Design the roller that supports a coil winder's spinning steel ring from inside and is drawn back sideways when the ring has to come off. Distances count forward from the head plate's face.
- Ring: inner radius 67.5 mm, 24.5 to 29.5 from the plate. Its inner corners are rounded at 2, which leaves a flat from 26.5 to 27.5. It turns at 1,000 rpm.
- Roller axis: 53.5 from the ring's axis.
- It turns on a 608 bearing (8 × 22 × 7) that lies from 21 to 28, on a stud with a shoulder 12 across. A washer 11 across holds the inner ring and ends at 29.2.
- Winding wire sweeps past in the plane at 29.5; nothing may reach it.
- The stud's carrier ends at 14. It draws the roller back by 13.3.
- Radial load: 30 N from the wire plus 17 N from the drive belt, 47 N.
- Customers replace it themselves. Yearly need: 150.

Because the roller leaves the ring sideways, its tread is a plain cylinder; a groove would hook on the ring. The axis lies 67.5 − 53.5 = 14 mm from the ring's inner face, hence 28 across. The tread runs from 18 to 28 and covers the ring's 1 mm flat. In front it cones down to 24, and the face stops at 29.2, 0.3 behind the wire.

The bearing is pushed in from the front, against a shoulder with a 19 mm bore, and snaps behind a barb 0.3 high. Its 22 mm ring stretches the 21.35 throat by 3 %, which acetal takes and metal would not. So no clip is needed in front, where there is no room for one. Acetal also runs dry on the polished ring.

At 150 a year a mould doesn't pay, so it is turned from black rod. Tread, barb and seat are cut in one chucking, which keeps the tread true to the bearing.

CAD program (build123d, mm):

```python
"""Release roller. Its bearing snaps in between a shoulder and a barb. Roller, washer and screw all lie behind the wire's plane."""

from collections import namedtuple
from build123d import *

CLEAR = {3: 3.4, 4: 4.5, 5: 5.5, 6: 6.6, 8: 9}  # ISO 273
Ring = namedtuple("Ring", "bore outside thick")
Bearing = namedtuple("Bearing", "bore inner outside wide")  # ISO 15
B608 = Bearing(8, 12.5, 22, 7)
RING_W = 27
RING_WIDE = 5
WIRE_W = RING_W + RING_WIDE / 2  # the wire sweeps over the ring's front side in this plane
DARK_D = 28
DARK_BORE = 19
DARK_BACK = 15
DARK_FACE, DARK_SEAT, DARK_BARB, DARK_WASHER = WIRE_W - 0.3, B608.outside - 0.05, 0.3, Ring(CLEAR[4], 11, 1.2)
DARK_WASHER_W = DARK_FACE - DARK_WASHER.thick
DARK_BEARING_W = DARK_WASHER_W - B608.wide
CUT = Mode.SUBTRACT
ON_BASE = (Align.CENTER, Align.CENTER, Align.MIN)


def rod(d, z0, z1, places=((0, 0),), mode=Mode.ADD):
    with Locations(*[(*p, z0) for p in places]):
        Cylinder(d / 2, z1 - z0, align=ON_BASE, mode=mode)


def bore(d, z0, z1, places=((0, 0),)):
    rod(d, z0, z1, places, CUT)


def turned(profile, mode=Mode.ADD):
    """Revolves a closed profile of (diameter, z) about z."""
    revolve(Face(Wire.make_polygon([(d / 2, 0, z) for d, z in profile])), Axis.Z, mode=mode)


throat = DARK_SEAT - 2 * DARK_BARB
with BuildPart() as p:
    turned([(DARK_BORE, DARK_BACK), (DARK_D - 3, DARK_BACK), (DARK_D, DARK_BACK + 3), (DARK_D, DARK_WASHER_W), (DARK_D - 4, DARK_FACE),
            (B608.outside, DARK_FACE), (throat, DARK_WASHER_W + DARK_BARB), (throat, DARK_BEARING_W), (DARK_BORE, DARK_BEARING_W)])
    bore(DARK_SEAT, DARK_BEARING_W, DARK_WASHER_W)

result = p.part
```
